- The turning plate of an engine stand. Four arms on it hold the engine.
- Datum: the turning axis, at the plate's front face.
- Spindle: steel tube 60 mm across, welded in on the axis.
- The spindle's sleeve, 70 mm across, starts 18 mm behind the datum.
- Arms: 25 mm square bars, each clamped flat on the front by one M14 bolt from behind. Bolt heads are 24 mm across corners and pass beside the sleeve.
- Each clamp point must shift by at least 50 mm, and each arm swing a quarter turn, to suit different engines.
- Load: 4,400 N down, 280 mm ahead.
- One per stand, for 3,000 stands a year.

Engines differ, so the clamp points need travel: four slots 15 mm wide, each giving an M14 bolt 60 mm of slide. The two upper ones climb outwards at 30 degrees and the two lower ones run level.

The overhang puts 4,400 × 0.28 = 1,230 N·m through the metal between spindle and slots, so the plate is 12 mm S355. The upper slots start 52 mm from the axis. That leaves nearly 15 mm of plate beside the spindle's hole and keeps the bolt heads 5 mm off the sleeve. Stress still gathers at the roots of these slots, an estimated 215 to 260 MPa, so they are the place to watch under a proof load.

The outline is 245 × 145 mm, which closes all four slots. Laser cutting makes outline, slots and hole in one pass. The 60.3 mm hole centres the spindle for welding.

The part in FreeCAD (millimetres):

```python
"""Head plate."""

import FreeCAD as App
import Part
from FreeCAD import Vector

PLATE_W, PLATE_H, PLATE_T, PLATE_R = 245, 145, 12, 3
SLOT_W, SLOT_L, SLOT_X, UPPER_Z, LOWER_Z, SLOT_RISE = 15, 60, 47, 23, -35, 30
SPINDLE_D = 60
SPINDLE_PLAY = 0.15
SLOTS = [((-SLOT_X, UPPER_Z), 180 - SLOT_RISE), ((SLOT_X, UPPER_Z), SLOT_RISE), ((-SLOT_X, LOWER_Z), 180), ((SLOT_X, LOWER_Z), 0)]

plate = Part.makeBox(PLATE_W, PLATE_H, PLATE_T, Vector(-PLATE_W / 2, -PLATE_H / 2, -PLATE_T))
upright = [e for e in plate.Edges if abs(e.Vertexes[0].Z - e.Vertexes[-1].Z) > PLATE_T / 2]
plate = plate.makeFillet(PLATE_R, upright)
plate = plate.cut(Part.makeCylinder(SPINDLE_D / 2 + SPINDLE_PLAY, PLATE_T, Vector(0, 0, -PLATE_T)))

r = SLOT_W / 2
outline = Part.Wire([
    Part.LineSegment(Vector(0, -r, 0), Vector(SLOT_L, -r, 0)).toShape(),
    Part.Arc(Vector(SLOT_L, -r, 0), Vector(SLOT_L + r, 0, 0), Vector(SLOT_L, r, 0)).toShape(),
    Part.LineSegment(Vector(SLOT_L, r, 0), Vector(0, r, 0)).toShape(),
    Part.Arc(Vector(0, r, 0), Vector(-r, 0, 0), Vector(0, -r, 0)).toShape(),
])

for (x, y), way in SLOTS:
    slot = Part.Face(outline).extrude(Vector(0, 0, -PLATE_T))
    slot.Placement = App.Placement(Vector(x, y, 0), App.Rotation(Vector(0, 0, 1), way))
    plate = plate.cut(slot)

result = plate
Part.show(result)
```
